This conductor takes the battery's full 150 A from the fuse to a power socket. Origin: the axis of the fuse's M8 stud, on the forward-facing seat where the conductor lies.

The socket's tail is a flat copper tongue, 17 mm wide, with an M8 bolt through it from front to back. The bolt is 39 mm to the right of the stud and 29 mm higher. The tongue's rear face, where the conductor lands, is 60 mm in front of the seat. The socket's moulding begins 14 mm to the right of the bolt.

The fuse's blade lies on top of the conductor and reaches 10 mm past the stud toward the socket. A circuit board hangs 59 mm above the stud.

In the minus line the same distances occur from an M8 terminal to another socket, but to the left and downward. Still air, up to 40 °C. We need 4,000 a year for both lines.

The two contact faces are offset in all three directions: 39, 29 and 60 mm. I cut a flat copper blank with a 29 mm sideways jog and fold it twice into a Z. The folds supply the other two offsets. Given half a turn about the front-to-back axis, the same piece fits the minus line.

Copper of 25 x 3.04 mm has 76 mm², so 150/76 = 2.0 A/mm². Rounding the jog's corners by 10 mm outside and 5 mm inside keeps at least that width round the turns.

The long middle leg stands 18 mm from each bolt's axis. That clears the end of the fuse blade and leaves room for a socket wrench on the nuts. The ends run 12.5 mm past the holes' centres, 1.5 mm short of the socket's moulding.

The holes are 9 mm, which gives each M8 thread 0.5 mm either way. Laser and brake need no special tools for 4,000 a year, and tin protects the contact faces.

The model, in CadQuery:

```python
"""Socket link. From the fuse forward to the right plus socket; turned over, from the minus line's M8 terminal to the left minus socket.

x runs to the back, y to the left and z up. The axis of the fuse's stud meets its seat at (-5, -150, 0), not at the origin.
"""

import cadquery as cq

THICK = 3.04
BEND = 3.5
CLEAR = 9
WIDTH = 550
SIDE_Y = WIDTH / 2
POCKET_Y = SIDE_Y - 50
BAR_W, JOG_R = 25, (10, 5)
SOCKET_X, PLUS_Z, MINUS_Z = -68, 862, 804
TAIL_T = 6
TAIL_HOLE = 36
TAIL_Y = POCKET_Y - TAIL_HOLE
BAR_Z = (PLUS_Z + MINUS_Z) / 2
PAD_X, PAD_Y = -5, 150  # where the bars bolt to the fuse and the BMS
PLATE_H = 150


def round_edges(body, direction, corners):
    """Fillets the edge centred on each point with its own radius."""
    for point, radius in corners:
        body = body.edges(direction).edges(cq.selectors.NearestToPointSelector(point)).fillet(radius)
    return body


def hole(x, y, z, d, reach=5):
    """A round cutter along x, to both sides of the given point."""
    return cq.Workplane("YZ", origin=(x, y, z)).circle(d / 2).extrude(reach, both=True)


def link_bar(overhang):
    """A Z with an upward jog in its middle part."""
    front, knee, jog = SOCKET_X + TAIL_T / 2 + THICK, -(PAD_Y + TAIL_Y + THICK) / 2, PLUS_Z - BAR_Z
    half, jog_x, start, end = BAR_W / 2, (front + PAD_X - THICK) / 2, front - BAR_W, PAD_X + BAR_W
    outer, inner = JOG_R

    # Bent sheet, seen from above
    plan = [
        (front, -TAIL_Y - overhang), (front, knee), (PAD_X, knee), (PAD_X, overhang - PAD_Y),
        (PAD_X - THICK, overhang - PAD_Y), (PAD_X - THICK, knee + THICK),
        (front - THICK, knee + THICK), (front - THICK, -TAIL_Y - overhang),
    ]
    sheet = cq.Workplane("XY", origin=(0, 0, -half)).polyline(plan).close().extrude(2 * half + jog)
    mid_z = jog / 2
    sheet = round_edges(sheet, "|Z", [
        ((front, knee, mid_z), BEND),
        ((front - THICK, knee + THICK, mid_z), BEND + THICK),
        ((PAD_X - THICK, knee + THICK, mid_z), BEND),
        ((PAD_X, knee, mid_z), BEND + THICK),
    ])

    # Jogged outline, seen from the side
    side = [
        (start, jog + half), (jog_x + half, jog + half), (jog_x + half, half), (end, half),
        (end, -half), (jog_x - half, -half), (jog_x - half, jog - half), (start, jog - half),
    ]
    profile = cq.Workplane("XZ", origin=(0, knee, 0)).polyline(side).close().extrude(PLATE_H, both=True)
    profile = round_edges(profile, "|Y", [
        ((jog_x + half, knee, jog + half), outer),
        ((jog_x + half, knee, half), inner),
        ((jog_x - half, knee, -half), outer),
        ((jog_x - half, knee, jog - half), inner),
    ])
    return sheet.intersect(profile)


result = (
    link_bar(BAR_W / 2)
    .cut(hole(SOCKET_X + TAIL_T / 2, -TAIL_Y, PLUS_Z - BAR_Z, CLEAR))
    .cut(hole(PAD_X, -PAD_Y, 0, CLEAR))
)
```
